- Rocking holder that swings a drumstick onto a cymbal.
- Datum: pivot axis; x along the stick towards its butt, y up.
- Two flanged bearings, 13 mm outside, flanges 1.1 mm thick, outer faces 14.2 mm apart.
- Stick: 15 mm thick, axis at y = 25.5. Two U-bolts at x = ±24, legs 15 mm apart inside; their 7 mm wide plates seat at y = 13. An M3 screw through the stick at x = -39 ends at y = 13.
- A link 2.5 mm thick, with 3.2 mm end radius, pulls down with up to 15 N on a 3 mm pin at (-39, 9).
- Stop pads at x = 14 and x = -14, top at y = -3. They are met with the tip 4.5° up and 0.5° down. The pad at x = 14 is soft rubber on a screw and can be lowered by about 1.5 mm; the tip then rests up to 9.5° up.
- Low inertia matters.
- Five a year, indoors.

The link should pull on metal and not on the stick's fastenings, so its fork is part of the cradle's nose. The slot is 3.3 mm wide and ends at y = 12.8, just clear of the link's round end. Above it, 5 mm of thread holds the M3 screw.

The bearings fix the thickness at 12 mm, which also passes between the U-bolt legs with 1.5 mm on each side. The bearing seat is bored 12.992 mm for a light press fit.

A shallow round groove along the top seats the stick. Below it the bar is 6 mm thick, and 5 mm at the notches that locate the U-bolt plates. At a notch, 15 N × 15 mm gives about 5 MPa, so there's no reason to carry more metal.

The two flats beside the hub are cut at different angles. Each lies level when it meets its pad at 4.5° up or 0.5° down, so the pads are hit squarely there. With the pad at x = 14 screwed right down, its flat lands 5° out of level and touches the soft pad's outer edge first.

Aluminium keeps the inertia down, and the mill makes all of it without tooling.

CAD program (FreeCAD, mm):

```python
"""Cradle. The link pulls on its fork and not on the stick's fastenings, which only have to swing the stick."""

import FreeCAD as App
import Part
from FreeCAD import Vector
from math import hypot, sqrt

LEAD_IN, PRESS = 0.5, 0.02  # bought pins are pressed into holes that an undersize reamer leaves so much smaller
REST = 4.5  # tip up at rest
FALL = 5
ARM = 39
PIN_H = 9
PIN_D = 3
FORK_SLOT = 3.3
STOP_Z = -3
FORK_R, FORK_ROOT, FORK_END = 4.5, 12.8, -32  # the fork for the link is part of the cradle's nose
CRADLE_T, CRADLE_ENDS, CRADLE_TOP, CRADLE_UNDER = 12, (-ARM - FORK_R, 31), 20, 12
WEB_X, HUB_R, CRADLE_FILLET, PLATE_SEAT, SEAT_W = 17.3, 9, 3.1, 13, 7.2
BEARING_D = 13
BEARING_SEAT = BEARING_D - 0.008  # fit M7
STICK_D = 15
STICK_H = 25.5
U_BOLT_X = 24


def drill(at, along, d, depth):
    return Part.makeCylinder(d / 2, depth, Vector(*at), Vector(*along))


def lead_in(at, along, d, width=LEAD_IN):
    return Part.makeCone(d / 2 + width, d / 2, width, Vector(*at), Vector(*along))


def corners(solid, *points):
    """The solid's upright edges nearest to those points."""
    upright = [e for e in solid.Edges if abs(e.CenterOfMass.z) < 1e-4]
    return [min(upright, key=lambda e: e.CenterOfMass.distanceToPoint(p)) for p in points]


def on_circle(solid, r):
    """The upright edges in which the solid's cylinder of that radius ends."""
    upright = [e for e in solid.Edges if abs(e.CenterOfMass.z) < 1e-4]
    return [e for e in upright if abs(hypot(e.CenterOfMass.x, e.CenterOfMass.y) - r) < 1e-4]


def cradle_body():
    """X along the stick, Y up. Each flat beside the hub lies level when it meets its stop, with the rest stop set for REST."""
    def flat(x, angle):
        return App.Rotation(Vector(0, 0, 1), angle).multVec(Vector(x, STOP_Z, 0))
    toes = flat(WEB_X, REST), flat(-WEB_X, REST - FALL)
    roots = Vector(toes[0].x, CRADLE_UNDER, 0), Vector(toes[1].x, CRADLE_UNDER, 0)
    throat = Vector(sqrt(FORK_R**2 - (CRADLE_UNDER - PIN_H) ** 2) - ARM, CRADLE_UNDER, 0)
    end = Vector(CRADLE_ENDS[1], CRADLE_UNDER, 0)
    nose = Vector(CRADLE_ENDS[0], PIN_H, 0)
    lines = Part.makePolygon([throat, roots[1], toes[1], flat(-3, REST - FALL), flat(3, REST), toes[0], roots[0], end,
                              Vector(CRADLE_ENDS[1], CRADLE_TOP, 0), Vector(CRADLE_ENDS[0], CRADLE_TOP, 0), nose])
    arc = Part.Arc(nose, Vector(-ARM, PIN_H - FORK_R, 0), throat).toShape()
    outline = Part.Face(Part.Wire(lines.Edges + [arc]))
    body = outline.extrude(Vector(0, 0, CRADLE_T)).translated(Vector(0, 0, -CRADLE_T / 2))
    hub = Part.makeCylinder(HUB_R, CRADLE_T, Vector(0, 0, -CRADLE_T / 2))
    body = body.fuse(hub).removeSplitter()
    body = body.makeFillet(CRADLE_FILLET, on_circle(body, HUB_R) + corners(body, *roots, throat))
    return body.makeFillet(1.5, corners(body, end))


cradle = cradle_body()
cradle = cradle.cut(drill((0, 0, -CRADLE_T), (0, 0, 1), BEARING_SEAT, 2 * CRADLE_T))
for side in (-1, 1):
    cradle = cradle.cut(lead_in((0, 0, side * CRADLE_T / 2), (0, 0, -side), BEARING_SEAT, 0.3))
    # notches that locate the U-bolt plates
    notch = Part.makeBox(SEAT_W, 3, CRADLE_T, Vector(side * U_BOLT_X - SEAT_W / 2, PLATE_SEAT - 3, -CRADLE_T / 2))
    cradle = cradle.cut(notch)
cradle = cradle.cut(drill((CRADLE_ENDS[0], STICK_H, 0), (1, 0, 0), STICK_D, CRADLE_ENDS[1] - CRADLE_ENDS[0]))

slot_l = 2 * (FORK_END - CRADLE_ENDS[0])
slot = Part.makeBox(slot_l, FORK_ROOT, FORK_SLOT, Vector(FORK_END - slot_l, 0, -FORK_SLOT / 2))
slot = slot.makeFillet(1.5, [e for e in slot.Edges if e.BoundBox.YLength > FORK_ROOT / 2])
cradle = cradle.cut(slot)
cradle = cradle.cut(drill((-ARM, PIN_H, -CRADLE_T), (0, 0, 1), PIN_D - PRESS, 2 * CRADLE_T))
cradle = cradle.cut(drill((-ARM, FORK_ROOT, 0), (0, 1, 0), 3, STICK_H))  # the screw that sets the stick's reach

result = cradle.removeSplitter()
Part.show(result)
```
